The hoof of a cured ham goes through this part, and the shank is clamped in it. To turn the ham over, the part rotates in a ring with the shank still held. The ring doesn't turn with it, but tilts about a crosswise axis through its middle, up to 34.7° hoof down.

- Ring: 88 mm bore before 20 µm of chrome, 30 mm long. Origin at its middle, z toward the hoof.
- A hand screw in the ring, at z = 0, ends in a 4.5 mm dog with a coned tip. It has to lock the part with any of the ham's four sides up, against 5 N·m, keep it in while it turns, and let it slide out toward the hoof for washing.
- An M8 clamping screw and, facing it, two pressed-in pins 10 mm across, whose points reach 27.7 mm from the axis. Screw and pins stand radially.
- The clamping screw is 9 mm across at its outer end and must sweep past an arm that ends at z = 13, 62 to 68 mm from the axis, when the ring stands square to it.
- Hooves up to 55 mm across pass through.
- Bright finish; fat and salt; 3,000 a year.

Thick mild steel tube, turned, drilled and then chromed all over, gives both a bearing and a clamp. Journal, groove and bore are cut in one chucking so that they run true.

The journal is 87.7 mm, which leaves 0.22 mm of play after 20 µm of plating on both parts. Outside the ring a 93 mm collar carries the clamp at z = 24, where the screw clears the arm by 6.5 mm with the ring square to it. With the ring tilted more than 5° hoof down the screw meets the arm, so the ring has to be tilted back before the ham is turned over. The bore is 77 mm, so the collar's wall is 8 mm, a full diameter of M8 thread. The pins sit 18° to either side of the point opposite the screw. Past them a 66 mm circle still fits.

The dog runs in a groove 5 mm wide and 83 mm across its floor. Eight drilled seats in the floor, 45° apart, lock the part by shape: 5 N·m is 120 N at 41.5 mm. They stay blind, with 0.9 mm left above the bore. Backing the dog out of the groove frees the sleeve.

The part in FreeCAD (millimetres):

```python
"""Sleeve. Origin in the middle of the groove, shank screw on Y."""

from math import radians, tan
import FreeCAD as App
import Part
from FreeCAD import Vector

EDGE = 0.5  # chamfer on turned pieces
RING_L = 30
COLLAR_D = 93
SLEEVE_L = 48
MOUTH = 1
JOURNAL_D = 87.7
SLEEVE_BORE = 77
GROOVE_D, GROOVE_W = 83, 5  # the lock screw's dog alone keeps the sleeve, which pulls out for washing
SEATS, SEAT_D, SEAT_H, DRILL_POINT = 8, 4.7, 0.7, 118  # drilled in the groove's floor; the dog enters one to lock the ham
END_PLAY = 0.2  # between ring and collar
CLAMP_AT = 24  # from the middle of the groove to the shank screw and spikes
SPIKE_D = 10
SPIKE_SPREAD = 18
SCREW_D = 8
SLEEVE_TURN = 10
SEAT_POINT = SEAT_D / 2 / tan(radians(DRILL_POINT / 2))
SEAT_ANGLES = [360 * i / SEATS - SLEEVE_TURN for i in range(SEATS)]
SPIKE_ANGLES = (180 - SPIKE_SPREAD, 180 + SPIKE_SPREAD)

O, Y, Z = Vector(0, 0, 0), Vector(0, 1, 0), Vector(0, 0, 1)

front, shoulder, back = -RING_L / 2, RING_L / 2 + END_PLAY, SLEEVE_L - RING_L / 2
profile = [
    (SLEEVE_BORE / 2 + MOUTH, front),
    (JOURNAL_D / 2 - EDGE, front),
    (JOURNAL_D / 2, front + EDGE),
    (JOURNAL_D / 2, -GROOVE_W / 2),
    (GROOVE_D / 2, -GROOVE_W / 2),
    (GROOVE_D / 2, GROOVE_W / 2),
    (JOURNAL_D / 2, GROOVE_W / 2),
    (JOURNAL_D / 2, shoulder),
    (COLLAR_D / 2, shoulder),
    (COLLAR_D / 2, back - EDGE),
    (COLLAR_D / 2 - EDGE, back),
    (SLEEVE_BORE / 2 + MOUTH, back),
    (SLEEVE_BORE / 2, back - MOUTH),
    (SLEEVE_BORE / 2, front + MOUTH),
]
wire = Part.makePolygon([Vector(r, 0, z) for r, z in profile + profile[:1]])
sleeve = Part.Face(wire).revolve(O, Z, 360)

for angle, d in ((0, SCREW_D), *((a, SPIKE_D) for a in SPIKE_ANGLES)):
    drill = Part.makeCylinder(d / 2, COLLAR_D, Vector(0, 0, CLAMP_AT), Y)
    sleeve = sleeve.cut(drill.rotated(O, Z, angle))

seat_floor = GROOVE_D / 2 - SEAT_H
point = Part.makeCone(0, SEAT_D / 2, SEAT_POINT, Vector(0, seat_floor - SEAT_POINT, 0), Y)
seat = point.fuse(Part.makeCylinder(SEAT_D / 2, 2 * SEAT_H, Vector(0, seat_floor, 0), Y))
for angle in SEAT_ANGLES:
    sleeve = sleeve.cut(seat.rotated(O, Z, angle))

result = sleeve
Part.show(result)
```
